- Top half of a toy quadcopter's slide-in battery case. It also keeps the case in the aircraft, and a thumb must release it without tools.
- Datum: centre line, the seam with the case's lower half, and the body's rear face.
- Body opening: 22.9 mm wide, up to 3.15 mm above the seam.
- Over it is a window 11 mm wide, with its top edge 4.75 mm above the seam, in a wall 0.75 mm thick.
- The case reaches 47 mm into the body. Behind the rear face it continues the body's rounded shape for up to 10 mm.
- The cell's top is 1.9 mm above the seam.
- Lower half: four 1.6 mm holes, 10.4 mm to each side at 3 mm behind the rear face, and 8.8 mm to each side at 44.7 mm ahead. They run from 5.2 to 6.4 mm below the seam and open into 3 mm wells.
- A fixed stop on the lower half lies under the thumb's place, 7.3 mm above the seam.
- The case must stay shut for good, and stay in through flips and crashes.
- 100,000 a year.

The latch is part of the lid, so it costs no extra piece. Two slits, 0.7 mm wide, run across the tail's top and down its rear wall. The strip between them is 1.15 mm thick, and the rear wall acts as its spring. PP is the right plastic for something bent at every battery change.

A tongue 10 mm wide reaches forward through the body's window. Its barb rises to 5.5 mm, 0.75 mm above the window's edge. Pressing the latch turns it by about 7 degrees, and the barb, some 8.4 mm from the bend, drops 8.4 × sin 7° = 1.0 mm and comes free. The barb lies nearly level with the spring, so a pull on the case does not swing it out. Three small ribs give the thumb a grip.

Four pins go through the lower half, and their ends are melted into 2.8 mm heads, which shuts the case for good. In the injection mould the core rises through a window under the tongue to form it.

The model, in FreeCAD:

```python
"""Pack lid. x = 0 is the centre line and z = 0 the seam. y runs to the rear, and the body's rear face lies at y = 29."""

import math
import FreeCAD as App
import Part
from FreeCAD import Vector

WALL = 0.75  # of the clarified PP shells, which are translucent, tough and light
STIFF_WALL = 1  # of the tail's front wall
DRAFT = 0.7
SHUT_OFF = 3  # lean of a window's edges, where the mould's halves shut on each other
PLAY = 0.1
ROTOR = 68  # in x and in y
ARM_ANGLE = 57
POD_R = 12
POD_FLANK = 32  # degrees at which a pod narrows to its neck
NECK_X, NECK_HALF, NECK_R = -17, 6.2, 12
ARM_TAPER = 0.05  # a side
ARM_LENGTH = 85
NOSE_R = 17.8
NOTCH_R = 4.8
TAIL_Y, TAIL_HALF, TAIL_R = 37.3, 12.6, 6
V_ANGLE = 60  # of the tail's sides
POD_H = 5.8
NECK_H = 4.9
BODY_H = 11.9
FULLNESS = 0.6  # 0.55 gives an elliptic shoulder
CROWN_Y, CROWN_R = -6, 86
ARM_SHOULDER, BODY_SHOULDER, NOSE_SHOULDER = 4.8, 6.4, 8.5
STAKE_D = 2.8
STAKE_H = 0.65
PIN_D = 1.5
SHELL_END = 29
PACK_HALF, PACK_FRONT, PACK_TOP = 11.2, -18, 2.9
LATCH_HALF, LATCH_SLIT, LATCH_GAP, LATCH_RIBS = 7.8, 0.7, 0.75, (30.9, 32.3, 33.7)
SLIT_Z = 1.2
TONGUE_HALF, TONGUE_Y, TONGUE_Z, BARB_H = 5, 25.6, 3.8, 0.95  # the barb lies low, in line with the spring, so that a pull does not swing it out
LATCH_T = 1.15
LATCH_RIB_R = 0.45
LATCH_BACK = SHELL_END + LATCH_GAP + 0.8  # the inside of its front wall
PACK_PINS, PACK_SIDE, PACK_LEAD_IN = [(10.4, 32), (8.8, -15.7)], 0.85, 0.4
PACK_BOSS_TOP, PACK_SEAT = -5.2, -6.4  # the lid's pins pass through the tray, and are staked in wells under it
HIGH = 20  # clear of every shell


def tan(degrees):
    return math.tan(math.radians(degrees))


def polar(radius, degrees):
    return Vector(radius * math.cos(math.radians(degrees)), radius * math.sin(math.radians(degrees)), 0)


def ease(t):
    t = min(max(t, 0), 1)
    return t * t * (3 - 2 * t)


def both(*points):
    """The points and their mirror images across the centre line."""
    return [(s * x, y) for x, y in points for s in (1, -1)]


def on_arm(x, y=0):
    return Vector(ROTOR, ROTOR, 0) + polar(x, ARM_ANGLE) + polar(y, ARM_ANGLE + 90)


def meet(p, d, q, e):
    """Where the line through p along d meets the line through q along e."""
    return p + d * ((q - p).cross(e).z / d.cross(e).z)


def rounded_path(*corners):
    """Straight runs through (point, radius), with an arc at each inner corner."""
    edges, last = [], corners[0][0]
    for (a, _), (b, radius), (c, _) in zip(corners, corners[1:], corners[2:]):
        come, go = (b - a).normalize(), (c - b).normalize()
        half = come.getAngle(go) / 2
        cut = radius * math.tan(half)
        start, end = b - come * cut, b + go * cut
        if (start - last).Length > 1e-4:
            edges.append(Part.LineSegment(last, start).toShape())
        middle = b + (go - come).normalize() * (radius / math.cos(half) - radius)
        edges.append(Part.Arc(start, middle, end).toShape())
        last = end
    if (corners[-1][0] - last).Length > 1e-4:
        edges.append(Part.LineSegment(last, corners[-1][0]).toShape())
    return edges


def drafted(length, width, base, tip, x=0, y=0, draft=DRAFT):
    """A block that has this size at height base and narrows toward height tip."""
    less = abs(tip - base) * tan(draft)
    low, high = (length / 2, width / 2), (length / 2 - less, width / 2 - less)
    if tip < base:
        base, tip, low, high = tip, base, high, low
    block = Part.makeWedge(-low[0], base, -low[1], -high[1], -high[0], low[0], tip, low[1], high[1], high[0])
    block.rotate(Vector(0, 0, 0), Vector(1, 0, 0), 90)
    block.translate(Vector(x, y, 0))
    return block


def rib(length, width, tip, root, x=0, y=0, draft=DRAFT):
    """A rib or window of this size at height tip, wider toward its root."""
    more = 2 * abs(root - tip) * tan(draft)
    return drafted(length + more, width + more, root, tip, x, y, draft)


def post(d, tip, root, x=0, y=0):
    """A round post of diameter d at height tip, thicker toward its root above."""
    return Part.makeCone(d / 2, d / 2 + (root - tip) * tan(DRAFT), root - tip, Vector(x, y, tip))


def pin(d, root, tip, x=0, y=0):
    """A locating pin with a lead-in."""
    way = 0.3
    stem = Part.makeCylinder(d / 2, root - tip - way, Vector(x, y, tip + way))
    return stem.fuse(Part.makeCone(d / 2 - 0.2, d / 2, way, Vector(x, y, tip)))


def staked_pin(d, root, seat, x, y, staked):
    """A pin with its head formed under the seat, or as moulded with the same volume."""
    r, head = d / 2, STAKE_D / 2
    if staked:
        stem = Part.makeCylinder(r, root - seat, Vector(x, y, seat))
        return stem.fuse(Part.makeCylinder(head, STAKE_H, Vector(x, y, seat - STAKE_H)))
    return pin(d, root, seat - STAKE_H * (head / r) ** 2, x, y)


def behind(y):
    """All that lies above the seam and to the rear of a drafted face at y."""
    outline = [(y, 0), (y + HIGH, 0), (y + HIGH, HIGH), (y + HIGH * tan(DRAFT), HIGH), (y, 0)]
    return Part.Face(Part.makePolygon([Vector(-22, *p) for p in outline])).extrude(Vector(2 * 22, 0, 0))


def arm_half(x):
    return NECK_HALF + ARM_TAPER * (NECK_X - x)


def arm_edge(side):
    """A point on one straight edge of the rear left arm, and its direction toward the body."""
    a, b = (on_arm(x, side * arm_half(x)) for x in (NECK_X, -ARM_LENGTH))
    return a, (b - a).normalize()


def pod_edge(side):
    """The corners of that edge from the pod's widest place to the neck."""
    corner = on_arm(-POD_R * tan(POD_FLANK / 2), side * POD_R)
    neck = meet(corner, polar(1, ARM_ANGLE + side * POD_FLANK), *arm_edge(side))
    return (on_arm(0, side * POD_R), 0), (corner, POD_R), (neck, NECK_R)


def nose_tip():
    """Where the V's rounded point lies, and the corner that its radius is drawn in."""
    edge, way = arm_edge(-1)
    apex = meet(edge, way, Vector(0, 0, 0), Vector(0, 1, 0))
    tip = apex + Vector(0, NOSE_R * (1 / -way.x - 1), 0)
    return tip, meet(edge, way, tip, Vector(1, 0, 0))


def height(p):
    """How far the crown of the skin stands from the seam over the point p."""
    x = (Vector(abs(p.x), abs(p.y), 0) - Vector(ROTOR, ROTOR, 0)).dot(polar(1, ARM_ANGLE))
    z = NECK_H + (POD_H - NECK_H) * ease((x - NECK_X + 5) / 13)
    r = math.hypot(p.x, p.y - CROWN_Y)
    swell = math.cos(min(r / CROWN_R, 1) * math.pi / 2) ** 2
    return z + (BODY_H - NECK_H) * swell


def bezier(points):
    curve = Part.BezierCurve()
    curve.setPoles(points)
    return curve.toShape()


def arch(ends, wall):
    """A section from rim to rim: a shoulder at each of the ends (point, inward normal, width) and the crown between them."""
    shoulders = []
    crown = lambda p: height(p) - wall
    lifted = lambda p, z: Vector(p.x, p.y, z)
    for rim, inward, width in ends:
        foot, top, low = rim + inward * wall, rim + inward * width, -0.6 - wall / 2
        handle, slope = (width - wall) * FULLNESS, (crown(top) - crown(top - inward * 0.01)) / 0.01
        shoulders.append([
            lifted(foot, low),
            lifted(foot + inward * (crown(top) * tan(2 * DRAFT)), low + FULLNESS * (crown(top) - low)),
            lifted(top - inward * handle, crown(top) - slope * handle),
            lifted(top, crown(top)),
        ])
    a, b = shoulders
    across = [a[3] + (b[3] - a[3]) * (k / 4) for k in range(5)]
    top = Part.BSplineCurve()
    top.interpolate(Points=[lifted(p, crown(p)) for p in across], Parameters=[0.0, 1.0, 2.0, 3.0, 4.0])
    return Part.Wire([bezier(a), top.toShape(), bezier(b[::-1]), Part.LineSegment(b[0], a[0]).toShape()])


def rim_end(rim, run, turn, width, sx):
    """The end of a section, so far along a rim, on either side of the centre line."""
    for edge in rim:
        t = min(run / edge.Length, 1)
        if run <= edge.Length:
            break
        run -= edge.Length
    at = edge.FirstParameter + t * (edge.LastParameter - edge.FirstParameter)
    p, way = edge.valueAt(at), edge.tangentAt(at)
    return Vector(sx * p.x, p.y, 0), Vector(sx * turn * way.y, -turn * way.x, 0), width


def vee(wall=0):
    """One loft from the rear left pod through the body to the rear right pod."""
    tip, corner = nose_tip()
    front = rounded_path(*pod_edge(-1), (corner, NOSE_R), (tip, 0))
    tail = Vector(TAIL_HALF, TAIL_Y, 0)
    notch = meet(*arm_edge(1), tail, polar(1, -V_ANGLE))
    back = rounded_path(*pod_edge(1), (notch, NOTCH_R), (tail, TAIL_R), (Vector(0, TAIL_Y, 0), 0))
    front_length, back_length = (sum(e.Length for e in rim) for rim in (front, back))
    steps, arches = 38, []
    for k in range(2 * steps + 1):
        sx, run = (1, k * back_length / steps) if k <= steps else (-1, (2 * steps - k) * back_length / steps)
        t = max(0, (run - 40) / (back_length - 40))
        front_run = run + (front_length - back_length) * t * t * (2.6 - 1.6 * t)
        front_width = ARM_SHOULDER + (BODY_SHOULDER - ARM_SHOULDER) * ease((front_run - 25) / 60) + (NOSE_SHOULDER - BODY_SHOULDER) * ease((front_run - 100) / 30)
        back_width = ARM_SHOULDER + (BODY_SHOULDER - ARM_SHOULDER) * (ease((run - 25) / 35) - ease((run - 65) / 15))
        ends = rim_end(front, front_run, 1, front_width, sx), rim_end(back, run, -1, back_width, sx)
        arches.append(arch(ends, wall))
    return Part.makeLoft(arches, True, False, False, 8)


def pack_box(wall=0):
    deep = PACK_TOP - wall
    front, back = PACK_FRONT + wall, SHELL_END + WALL / 2 + 2 * wall
    box = drafted(2 * (PACK_HALF - (PACK_SIDE if wall else 0)), back - front, 0, deep, 0, (front + back) / 2)
    if wall:
        return box
    nose = [e for e in box.Edges if e.BoundBox.YMax < front + 0.1 and e.CenterOfMass.z > PLAY]
    return box.makeChamfer(PACK_LEAD_IN, nose)


def pack_tail(wall=0):
    return vee(wall).common(behind(SHELL_END + (STIFF_WALL if wall else 0)))


def lid_outside(staked=True):
    top, catch, face = TONGUE_Z + WALL, SHELL_END - WALL - 0.45, SHELL_END + LATCH_GAP
    part = pack_tail().fuse(pack_box()).removeSplitter()
    # Room for the latch to swing forward
    part = part.cut(rib(2 * LATCH_HALF, 2, TONGUE_Z - 0.3, 12, 0, face - 1))
    # Tongue and barb, over a window that lets the core form them
    part = part.fuse(drafted(2 * TONGUE_HALF, face + 0.4 - TONGUE_Y, 1, top, 0, (face + 0.4 + TONGUE_Y) / 2)).removeSplitter()
    barb = [(TONGUE_Y + 0.2, top), (catch, top), (catch, top + BARB_H), (catch - 0.4, top + BARB_H), (TONGUE_Y + 0.2, top)]
    barb = Part.Face(Part.makePolygon([Vector(1 - TONGUE_HALF, *p) for p in barb]))
    part = part.fuse(barb.extrude(Vector(2 * (TONGUE_HALF - 1), 0, 0))).removeSplitter()
    for y in LATCH_RIBS:
        z = height(Vector(0, y, 0)) - 0.25 * max(0, y - TAIL_Y + ARM_SHOULDER) ** 2
        part = part.fuse(Part.makeCylinder(LATCH_RIB_R, 2 * TONGUE_HALF, Vector(TONGUE_HALF, y, z - 0.1), Vector(-1, 0, 0)))
    part = part.fuse([post(PIN_D + WALL, PACK_BOSS_TOP, 0, *p) for p in both(*PACK_PINS)])
    part = part.fuse([staked_pin(PIN_D, PACK_BOSS_TOP, PACK_SEAT, *p, staked) for p in both(*PACK_PINS)])
    return part.removeSplitter()


def latch_slits():
    """A slit on each side of the latch, across the tail's top and down its rear wall."""
    return [rib(LATCH_SLIT, TAIL_Y - SHELL_END + 2, SLIT_Z, 12, s * LATCH_HALF, (TAIL_Y + SHELL_END) / 2) for s in (1, -1)]


def latch_window():
    """The opening in the lid's roof under the latch's tongue and front wall."""
    front, back = TONGUE_Y - 2 * PLAY, LATCH_BACK + 0.4
    return rib(2 * (LATCH_HALF + LATCH_SLIT + PLAY), back - front, TONGUE_Z, 0, 0, (front + back) / 2, SHUT_OFF)


def lid_hollow():
    room = pack_tail(LATCH_T).fuse(pack_box(WALL)).removeSplitter()
    room = room.cut([post(PIN_D + WALL, PACK_BOSS_TOP, 12, *p) for p in both(*PACK_PINS)])
    # The latch's front wall, which runs on past the slits
    room = room.cut(rib(2 * (LATCH_HALF + LATCH_SLIT), 2, TONGUE_Z - 0.5, 12, 0, LATCH_BACK - 1, SHUT_OFF))
    return room.fuse(latch_window()).removeSplitter()


staked = True  # the pins with their heads formed, as in the closed case; False gives them as moulded

part = lid_outside(staked)
part = part.cut(lid_hollow())
part = part.cut(latch_slits())

result = part.removeSplitter()
Part.show(result)
```
